- Job: the turning deck of a table-top robot arm. It joins the vertical spindle to the shoulder.
- Datum: the spindle's axis, and the top of the shim on its upper bearing; +y is forward.
- Spindle: end ø44.98, 3 mm above the datum, eight M6 threads on a 35 circle. The deck must also press the shim down.
- Fixed bearing housing below: ø90, its top 1 mm under the datum.
- Fixed motor of the spindle: stands behind, from below the deck to above it, 101.4 mm from the axis at its nearest. The deck turns 170° each way and must pass it.
- Shoulder housing: foot 12 mm up, x -36.5 to -4, y 23.2 to 91.2; M6 threads at x -28 and -13, y 39.2 and 78.2. It must be located exactly, and has 5.02 mm dowel holes at x -20, y 30.2 and 66.2.
- Motor support: foot 12 mm up, x 46 to 58, y 22.2 to 78.2; M6 threads at x 52, y 32.2 and 68.2. It must shift slightly before tightening.
- A homing switch is tripped from the deck's underside at radius 50.3, 85° from +x toward +y.
- Cable saddle and clips stand on top, behind the axis. The saddle's M3 screws come at x -29.9, y -8 and at x 8, y -29.9; the clips' M4 screws at x -15.5, y -26.8 and at x 28.5, y -12.
- Load: 30 N m of tilt; 37 N m of reaction from the shoulder's motor, which stands on the deck.
- 200 a year, indoors.

The feet stand 12 mm above the shim, so this is a flat 12 mm plate, milled from 6061-T6. Its outline is a disc of radius 45 round the spindle, joined to a polygon under both feet. The polygon's rounded corners reach 99.5 mm from the axis, and so pass the spindle's motor by 1.9 mm.

A recess of ø45.02, 3 mm deep, centres the plate on the spindle. Its floor meets the spindle's end as the underside meets the shim, so the eight screws clamp solid. The reaction of the shoulder's motor tilts the deck too. Even if both loads add up, to 67 N m, the most loaded screw sees 4 × 67 / (8 × 0.035) = 960 N, little for M6.

The bearing housing passes only 1 mm below, so the shoulder's screws are countersunk from underneath. Two 5 mm dowel holes locate that housing. The motor support gets no dowels: its 6.6 mm holes let it shift until the shaft is home. A threaded M4 hole at radius 50.3 takes a screw whose head trips the switch.

CAD program (CadQuery, mm):

```python
"""Platform. z counts from the bench: the brief's datum, at the deck's underside, lies at z = 99. x and y are the brief's."""

import math
import cadquery as cq

SHOULDER_OFFSET = 64.2
FIT = 0.04
SLIDE = 0.02
LEAD_IN = 0.5
SHIM = 0.5  # DIN 988 packs of 0.2 to 0.8 set the preload of J1 to J5, so that their screws clamp solid
CLEARANCE = 6.6
COUNTERBORE = 11
SUNK_HEAD, SUNK_BELOW = 2.24, 0.2  # a countersunk head's diameter in threads, and how far it lies under the face

J1_HOUSING_D = 90
J1_CONES = (32.5, 98.5)
J1_JOURNAL = 45 - SLIDE
PLATFORM_BOTTOM, PLATFORM_TOP, J1_SPINDLE_TOP = J1_CONES[1] + SHIM, 111, 102
J1_CAM_R, J1_HOME = 50.3, 255  # the cam screw presses the lever's end in by 4 of its 5 mm
J1_LIMIT = 170
J2_MOTOR_X, J2_GEAR_L = 8, 50
SUPPORT_X = (J2_MOTOR_X + J2_GEAR_L - 12, J2_MOTOR_X + J2_GEAR_L)
PLATFORM_R, PLATFORM_CORNER = J1_HOUSING_D / 2, 8
PLATFORM_OUTLINE = [(-38, 0), (38, 0), (60, 16), (60, 80), (38, 92), (-38, 92)]
SADDLE_R = 31
SADDLE_ANGLES = (195, 285)
J2_DOWEL, J2_DOWELS = (5, 12), [(-20, y + SHOULDER_OFFSET) for y in (-34, 2)]
J2_HOUSING_SCREWS = [(x, y + SHOULDER_OFFSET) for x in (-28, -13) for y in (-25, 14)]
SUPPORT_SCREWS = [(sum(SUPPORT_X) / 2, y + SHOULDER_OFFSET) for y in (-32, 4)]
DECK_CLIP_SCREW = (28.5, -12)


def polar(radius, angle):
    return radius * math.cos(math.radians(angle)), radius * math.sin(math.radians(angle))


def from_below(points):
    """The points as the underside's workplane sees them, with y reversed."""
    return [(x, -y) for x, y in points]


thickness = PLATFORM_TOP - PLATFORM_BOTTOM
top = cq.Workplane("XY", origin=(0, 0, PLATFORM_TOP))
underside = cq.Workplane(cq.Plane(origin=(0, 0, PLATFORM_BOTTOM), xDir=(1, 0, 0), normal=(0, 0, -1)))

# The deck, with a round end about J1
round_end = (
    cq.Workplane("XY", origin=(0, 0, PLATFORM_BOTTOM))
    .circle(PLATFORM_R)
    .extrude(thickness)
    .rotate((0, 0, 0), (0, 0, 1), -90)
)
platform = (
    cq.Workplane("XY", origin=(0, 0, PLATFORM_BOTTOM))
    .polyline(PLATFORM_OUTLINE)
    .close()
    .extrude(thickness)
    .union(round_end)
    .edges("|Z")
    .filter(lambda e: e.Center().y > 1)
    .fillet(PLATFORM_CORNER)
)

# From below: the J1 journal's bore, the J2 housing screws and the J2 support screws
platform = (
    platform.copyWorkplane(underside)
    .pushPoints([(0, 0)])
    .hole(J1_JOURNAL + FIT, J1_SPINDLE_TOP - PLATFORM_BOTTOM)
    .edges(cq.selectors.NearestToPointSelector((0, 0, PLATFORM_BOTTOM)))
    .chamfer(LEAD_IN)
    .copyWorkplane(underside)
    .pushPoints(from_below(J2_HOUSING_SCREWS))
    .cskHole(CLEARANCE, SUNK_HEAD * 6 + 2 * SUNK_BELOW, 90)
    .pushPoints(from_below(SUPPORT_SCREWS))
    .cboreHole(CLEARANCE, COUNTERBORE, 6.5)
)

# From above: the platform screws, the threads for cam, clips and saddle, and the J2 dowels
platform = (
    platform.copyWorkplane(top)
    .polarArray(35 / 2, 22.5, 360, 8)
    .hole(CLEARANCE, PLATFORM_TOP - J1_SPINDLE_TOP)
    .pushPoints([polar(J1_CAM_R, J1_HOME - J1_LIMIT), polar(SADDLE_R, sum(SADDLE_ANGLES) / 2), DECK_CLIP_SCREW])
    .hole(4, thickness)
    .pushPoints([polar(SADDLE_R, angle) for angle in SADDLE_ANGLES])
    .hole(3, 8)
    .pushPoints(J2_DOWELS)
    .hole(J2_DOWEL[0], J2_DOWEL[1] / 2 + 1.5)
)

result = platform
```
